Design the shelf that a pack or case stands on at the back of a walking load frame; 300 are needed a year. It turns on an 8 mm shoulder screw between two lugs whose inner faces are 60.7 mm apart, and folds up through 85° when empty. A 12 mm sleeve round the screw presses it sideways against one lug with about 300 N, so that friction holds it folded.

When open it rises 6° toward its tip and stops against a ledge on the waist block, 49 mm wide, from 26 to 34 mm below the hinge axis and 5 to 6 mm ahead of it. Loads are up to 240 mm wide. Their weight acts about 110 mm behind the hinge: 343 N in use, 1,080 N at rest. It lives outdoors in rain and mud and should be light.

At rest the load turns the shelf with 1,080 × 0.11 = 119 N·m, and the ledge holds that on a lever of only 28 mm. The heel therefore gets about 4.2 kN, so it is a closed wall, which the draft thins from 4.2 mm under the deck to about 3.3 mm at its foot, backed by ribs: about 15 MPa on the ledge.

Glass-filled nylon, injection moulded, gives a thin deck with deep ribs in one piece. The deck is 2.5 mm thick, 266 mm wide and reaches 215 mm behind the hinge. Four keel ribs run rearward under it. They make the shelf 40 mm deep at the hinge and taper to the tip as the moment falls. Where the extra heel ribs end, 45 mm back, the four ribs alone have about 2,800 mm³, so 70 N·m gives 25 MPa. Lighter ribs, 2.2 mm thick, carry the deck's wings.

All ribs are drafted and face down, so the mould opens straight. The 8.2 mm hinge hole is drilled afterwards, which saves a long side core.

The part in CadQuery (millimetres):

```python
"""Tray. The origin lies on the hinge axis, and +y points ahead. The deck is drawn level; when open it stands turned 6 deg about that axis, tip up."""

from math import atan2, copysign, cos, radians, tan
import cadquery as cq

HINGE_D = 8
TRAY_EDGE = [(0, 9), (30, 9), (30, -13), (72, -13, 8), (133, -85, 20), (133, -215, 12), (0, -215)]
TRAY_TOP, TRAY_T, TRAY_LIP, KEEL, KEEL_X, KEEL_BACK, KEEL_WAIST = 9, 2.5, 3.5, 31, 30, -22, (-12, 0.43)
KEEL_RIBS, KEEL_T, TRAY_RIBS, TRAY_RIB_T, TRAY_CROSS = (9.5, 27.9), 4.2, (62, 96), 2.2, (-45, -79, -113, -147, -181)
DRAFT = 0.7


def outline(corners, z, inset=0.0):
    """A wire at height z through corners (x, y) or (x, y, radius), moved in by inset."""
    points = [cq.Vector(*c[:2]) for c in corners]
    if sum(a.cross(b).z for a, b in zip(points, points[1:] + points[:1])) < 0:
        return outline(corners[::-1], z, inset)
    marks = []
    for k, (p, corner) in enumerate(zip(points, corners)):
        a, b = (p - points[k - 1]).normalized(), (points[(k + 1) % len(points)] - p).normalized()
        turn = atan2(a.cross(b).z, a.dot(b))
        inward = cq.Vector(-a.y - b.y, a.x + b.x).normalized()
        p = p + inward * (inset / cos(turn / 2))
        r = corner[2] - copysign(1, turn) * inset if len(corner) > 2 and corner[2] and abs(turn) > 1e-6 else 0
        back = r * tan(abs(turn) / 2)
        marks.append((p - a * back, p + inward * copysign(r / cos(turn / 2) - r, turn), p + b * back))
    edges = []
    for (start, middle, end), following in zip(marks, marks[1:] + marks[:1]):
        if (end - start).Length > 1e-6:
            edges.append(cq.Edge.makeThreePointArc(start, middle, end))
        if (following[0] - end).Length > 1e-6:
            edges.append(cq.Edge.makeLine(end, following[0]))
    return cq.Wire.assembleEdges(edges).moved(cq.Location((0, 0, z)))


def box(u0, u1, v0, v1):
    return [(u0, v0), (u1, v0), (u1, v1), (u0, v1)]


def both(half):
    """A half outline and its mirror image across x = 0."""
    return [*half, *[(-c[0], *c[1:]) for c in half[::-1] if c[0]]]


def tapering(corners, start, end, draft):
    """A solid from height start to end that narrows on the way."""
    inset = abs(end - start) * tan(radians(draft))
    return cq.Solid.makeLoft([outline(corners, start), outline(corners, end, inset)], True)


def tray_form():
    """The tray's deck and the wedge that its ribs fill."""
    under = TRAY_TOP - TRAY_T - TRAY_LIP
    keel = [(0, TRAY_TOP), (KEEL_X + 2, TRAY_TOP), (KEEL_X + 2.5, -8), (KEEL_X + 3, -13), (KEEL_X + 3, KEEL_BACK + 2), (KEEL_X + 1, KEEL_BACK), (0, KEEL_BACK)]
    rim = [(0, TRAY_TOP), (KEEL_X + 2, TRAY_TOP), (KEEL_X + 4, -8), *(c[:2] for c in TRAY_EDGE[3:])]
    waist = [[a + KEEL_WAIST[1] * (b - a) for a, b in zip(low, high)] for low, high in zip(keel, rim)]
    sections = ((-KEEL, keel), (KEEL_WAIST[0], waist), (under + 0.5, rim))
    wedge = cq.Solid.makeLoft([outline(both(edge), z) for z, edge in sections], True)
    return (
        cq.Workplane("XY", origin=(0, 0, under + 0.5))
        .polyline(both(rim))
        .close()
        .extrude(TRAY_TOP - 1 - (under + 0.5))
        .union(wedge)
    )


def tray_moulding():
    deck = TRAY_TOP - TRAY_T

    keel = [(-KEEL_T / 2, 20), (-KEEL_T / 2, -30), (-TRAY_RIB_T / 2 - 0.2, -110), (-TRAY_RIB_T / 2, -230)]
    outlines = [box(s * x - TRAY_RIB_T / 2, s * x + TRAY_RIB_T / 2, -230, 20) for x in TRAY_RIBS for s in (-1, 1)]
    outlines += [[(s * x + u, v) for u, v in both(keel)] for x in KEEL_RIBS for s in (-1, 1)]
    outlines += [box(x - KEEL_T / 2, x + KEEL_T / 2, TRAY_CROSS[0], 20) for x in (-sum(KEEL_RIBS) / 2, 0, sum(KEEL_RIBS) / 2)]  # heel ribs
    outlines += [box(-140, 140, y - TRAY_RIB_T / 2, y + TRAY_RIB_T / 2) for y in TRAY_CROSS]
    outlines.append(box(-KEEL_RIBS[1], KEEL_RIBS[1], TRAY_TOP - KEEL_T, 20))
    ribs = (
        cq.Workplane("XY")
        .newObject([tapering(corners, deck + 1, -KEEL - 1, DRAFT) for corners in outlines])
        .combine()
        .intersect(tray_form())
    )

    edge = both(TRAY_EDGE)
    plate = cq.Solid.extrudeLinear(outline(edge, deck - TRAY_LIP), [], cq.Vector(0, 0, TRAY_T + TRAY_LIP))
    hollow = cq.Solid.makeLoft([outline(edge, deck - TRAY_LIP, TRAY_RIB_T), outline(edge, deck, TRAY_RIB_T + 0.1)], True)

    bevel = (
        cq.Workplane("YZ")
        .polyline([(TRAY_TOP, TRAY_TOP - 3), (TRAY_TOP + 1, TRAY_TOP + 1), (TRAY_TOP - 3.5, TRAY_TOP + 1), (TRAY_TOP - 3.5, TRAY_TOP)])
        .close()
        .extrude(40, both=True)
    )
    return (
        cq.Workplane(obj=plate)
        .cut(hollow)
        .union(ribs)
        .intersect(tapering(edge, TRAY_TOP, -KEEL - 1, DRAFT))
        .cut(bevel)
    )


def make_tray():
    bore = cq.Workplane("YZ").circle((HINGE_D + 0.2) / 2).extrude(40, both=True)
    return tray_moulding().cut(bore)


result = make_tray()
```
